Please design the cover for the data radio on top of our robot's hull. It keeps hosed water and knocks off the radio and its plugs. The aerials stand elsewhere.

Datum: the lid's top face, x forward from the rear axle, y from the centre line. The radio fills x = 188 to 268, y = ±55, and is 22 high, with its plugs on the front edge. Its leads come up through a grommet 25 across at (282, 0).

The lid has four 3.4 mm holes at x = 190 and 291, y = ±66, which can be reached from below only. A foam seal between hood and lid should end up 0.8 thick. The arm folds down over this place, so stay under 50 high. Quantity: 60 a year.

A closed shell with posts inside would suit moulding, but 60 a year hardly repay a mould. Sintered PA12 gives the shell and its posts in one piece, and stands up to knocks.

The hood is 160 long, 150 wide and 32 high, with walls of 2.5. Above the lid that leaves 30.3 inside, so 8.3 over the radio. The front wall clears the grommet by 3. The rear end slopes over a length of 42.

Four posts of 8 mm run down from the roof to the lid's holes. They reach 0.8 below the rim and stand on the lid itself, so the screws clamp solid plastic and the foam is always squeezed to the same gap.

The posts have 2.3 mm holes, 13 deep, for thread-forming screws from below. The outside therefore has no holes that could leak.

The model, in build123d:

```python
"""Radio hood. x and y are the brief's; z = 0 is the hood's rim, 0.8 above the lid's top face."""

from functools import cache
from types import SimpleNamespace as Sizes
from build123d import *

GASKET_T = 0.8
DOWN = Vector(0, 0, -1)
HOOD = Sizes(x=(140, 300), half=75, high=32, slope=42, wall=2.5, screws=[(x, y) for x in (190, 291) for y in (-66, 66)], lead_hole=(282, 0), lead_d=22)


def on(z, points):
    return [(x, y, z) for x, y in points]


def facing(points, out):
    """A place at each point, with its z along out."""
    return [Plane(point, z_dir=out).location for point in points]


def outline(*corners):
    """A flat outline, from corners (x, y) or (x, y, radius)."""
    with BuildSketch() as shape:
        with BuildLine():
            Polyline(*[c[:2] for c in corners], close=True)
        make_face()
        for x, y, radius in [c for c in corners if len(c) > 2]:
            fillet(shape.vertices().sort_by_distance((x, y, 0))[0], radius)
    return shape.sketch


def drill(points, out, d, depth, mode=Mode.SUBTRACT):
    with Locations(*facing(points, out)):
        Cylinder(d / 2, depth, align=(Align.CENTER, Align.CENTER, Align.MAX), mode=mode)


@cache
def make_radio_hood():
    (x0, x1), wall = HOOD.x, HOOD.wall
    with BuildPart() as hood:
        extrude(Plane.XZ * outline((x0, 0), (x1, 0), (x1, HOOD.high, 6), (x0 + HOOD.slope, HOOD.high, 14), (x0, 4)), HOOD.half, both=True)
        room = outline((x0 + wall, 0), (x1 - wall, 0), (x1 - wall, HOOD.high - wall, 3.5), (x0 + HOOD.slope + 0.8, HOOD.high - wall, 11.5), (x0 + wall, 2.6))
        extrude(Plane.XZ * room, HOOD.half - wall, both=True, mode=Mode.SUBTRACT)
        drill(on(-GASKET_T, HOOD.screws), DOWN, 8, HOOD.high - 1, Mode.ADD)  # the bosses stand on the lid
        drill(on(-GASKET_T, HOOD.screws), DOWN, 2.3, 13)  # for thread-forming screws
    return hood.part


result = make_radio_hood()
```
